- Needed: 100,000 a year, for a vial box used from -196 °C and autoclaved at 121 °C.
- Job: cover 81 capped vials, show which numbered place is which, and let gas in while nitrogen drains below.
- Datum: middle of the rim, z up. The rim rests on a flange 133 mm square.
- Inside it stands a shoulder 129.4 mm wide, 129.6 mm front to back and 5.5 mm high. Its back corners are bevelled by 3.5 mm and its front corners have a 2 mm radius. The lid must seat one way only.
- Detents on the shoulder's front and back: at ±33.3 mm, 6 mm wide, centred at z = 3.8, crests 65.4 mm from the middle, ramps of 30 degrees. They hold the lid, which goes on and comes off by hand.
- Caps reach z = 22.5 at most; the rack leaves 26 mm above the rim.
- A box on top, turned any way: four feet 14.5 x 1.8 mm, 61.8 mm out and ±46 mm along two opposite sides, reaching 1.2 mm below 22 mm long heels. Load 32 N.
- Mould slides pull outward only.

Places must be read through the top, in the cold and after autoclaving, so the lid is clear polycarbonate, injection moulded and then screen printed with the numbers. It is 24 mm high with a 1.5 mm top, which puts the ceiling at 22.5 mm. The longest cap just reaches it.

Pads inside the skirt stand 64.9 mm from the middle. They leave 0.2 mm beside the shoulder and 0.1 mm in front and behind, so the detents catch by 0.5 mm. The long 1.6 mm walls bow to pass them, and windows of 9 x 2.6 mm then let the walls spring back unloaded. The windows go right through, so outward slides can form them.

The back corners are filled to suit the bevels. On a square corner they overlap by about 1.2 mm, and the lid stands high.

Eight slots, two on each side, take the feet of a box turned any way. They also vent the box, together with four 5.5 mm holes.

CAD program (build123d, mm):

```python
"""Lid. Origin: the middle of the rim. The printed squares and numbers are left off."""

from math import radians, tan
from build123d import *

SIDE, CORNER = 133, 4  # cryobox footprint, for a rack bay of 135 to 140
DRAFT = 0.5
PLAY = 0.2  # a side, in the moulded slip fits
CATCH_X = 33.3  # detents and their windows, from the middle of a side
STACK_X, STACK_Y = 46, 61.8  # lid slots, and the feet that enter them
DECK_H = 5.5
DECK_PLAY = 0.1  # in front and behind: the lid can shift off its detents by no more than this
LEAD_W = 0.5
DETENT_Z = 3.8
RAMP = 30
LID_H, LID_DRAFT, LID_EDGE = 24, 1.5, 1.2
LID_TOP, LID_WALL, SKIRT_WALL = 1.5, 1.6, 1.3
SKIRT_KEY, LID_KEY = 3.8, 3.2  # the back corners are filled to suit the shoulder's bevels
PAD_L, PAD_CORNER, PAD_EDGE = 109, 1.5, 0.25  # guide pads inside the skirt
WINDOW_W, WINDOW_H, WINDOW_CORNER = 9, 2.6, 0.7  # round-cornered against cold cracks; right through, for outside slides
VENT_D, VENT_X, VENT_Y = 5.5, 32, 57.6
SLOT_L, SLOT_W, MOUTH = 15.5, 2.4, 0.4  # MOUTH: the chamfer of slots and vents
SKIRT_H = DECK_H + 2 * PLAY
PAD_FACE = SIDE / 2 - LID_WALL
DECK_Y = PAD_FACE - DECK_PLAY
CEILING = LID_H - LID_TOP
FRONT_AND_BACK, LEFT_AND_RIGHT = (0, 180), (90, 270)
SIDES = FRONT_AND_BACK + LEFT_AND_RIGHT


def pairs(x, y, z=0, sides=SIDES):
    """Two places on each side of the box, x either way from its middle, with +y pointing outward."""
    return [Rot(Z=angle) * Pos(way * x, y, z) for angle in sides for way in (-1, 1)]


def keyed(x, y, corner, bevel):
    """A rectangle that reaches x and y from its middle, with its two back corners bevelled and all corners rounded."""
    with BuildSketch() as outline:
        Rectangle(2 * x, 2 * y)
        chamfer(outline.vertices().group_by(Axis.Y)[-1], bevel)
        fillet(outline.vertices(), corner)
    return outline.sketch


def window(width, height, depth):
    """A round-cornered opening for a catch, from y = 0 outward."""
    with BuildPart() as part:
        with BuildSketch(Plane.XZ):
            RectangleRounded(width, height, WINDOW_CORNER)
        extrude(amount=-depth)
    return part.part


skirt_y, room_y, lead_y = SIDE / 2 - SKIRT_WALL, PAD_FACE - SKIRT_H * tan(radians(LID_DRAFT)), PAD_FACE + LEAD_W
skirt = keyed(skirt_y, skirt_y, CORNER - SKIRT_WALL, SKIRT_KEY)
room = keyed(room_y, room_y, CORNER - LID_WALL, LID_KEY)
lead = keyed(lead_y, lead_y, CORNER - SKIRT_WALL, SKIRT_KEY)
slot = window(WINDOW_W, WINDOW_H, 2 * LID_WALL)
with BuildPart() as pad:
    with BuildSketch(Plane.XZ) as outline:
        Rectangle(PAD_L, SKIRT_H + PAD_CORNER, align=(Align.CENTER, Align.MIN))
        fillet(outline.vertices().group_by(Axis.Y)[0], PAD_CORNER)
    extrude(amount=-SKIRT_WALL)
    chamfer(pad.faces().sort_by(Axis.Y)[0].edges(), PAD_EDGE)

with BuildPart() as lid:
    with BuildSketch():
        RectangleRounded(SIDE, SIDE, CORNER)
    extrude(amount=LID_H, taper=LID_DRAFT)
    fillet(lid.edges().group_by(Axis.Z)[-1], LID_EDGE)

    # Skirt and room; the filled back corners let the lid seat one way only
    with BuildSketch():
        add(skirt)
    extrude(amount=SKIRT_H, taper=LID_DRAFT, mode=Mode.SUBTRACT)
    with BuildSketch(Plane.XY.offset(SKIRT_H)):
        add(room)
    extrude(amount=CEILING - SKIRT_H, taper=LID_DRAFT, mode=Mode.SUBTRACT)
    fillet(lid.faces().filter_by(Plane.XY).sort_by(Axis.Z)[-2].edges(), LID_EDGE / 2)

    # Guide pads on all four sides, detent windows in front and behind
    with PolarLocations(0, len(SIDES)), Locations(Pos(Y=PAD_FACE) * Rot(X=DRAFT)):
        add(pad.part)
    with Locations(pairs(CATCH_X, DECK_Y, DETENT_Z, FRONT_AND_BACK)):
        add(slot, mode=Mode.SUBTRACT)

    # Lead-in round the rim
    with BuildSketch():
        add(lead)
    extrude(amount=2 * LEAD_W, taper=RAMP, mode=Mode.SUBTRACT)

    # Vents and stacking slots
    with BuildSketch(Plane.XY.offset(LID_H)):
        with Locations(pairs(VENT_X, VENT_Y, sides=FRONT_AND_BACK)):
            Circle(VENT_D / 2)
        with Locations(pairs(STACK_X, STACK_Y)):
            SlotOverall(SLOT_L, SLOT_W)
    extrude(amount=-LID_TOP, mode=Mode.SUBTRACT)
    mouths = lid.faces().sort_by(Axis.Z)[-1].inner_wires()
    chamfer([edge for mouth in mouths for edge in mouth.edges()], MOUTH)

result = lid.part
```
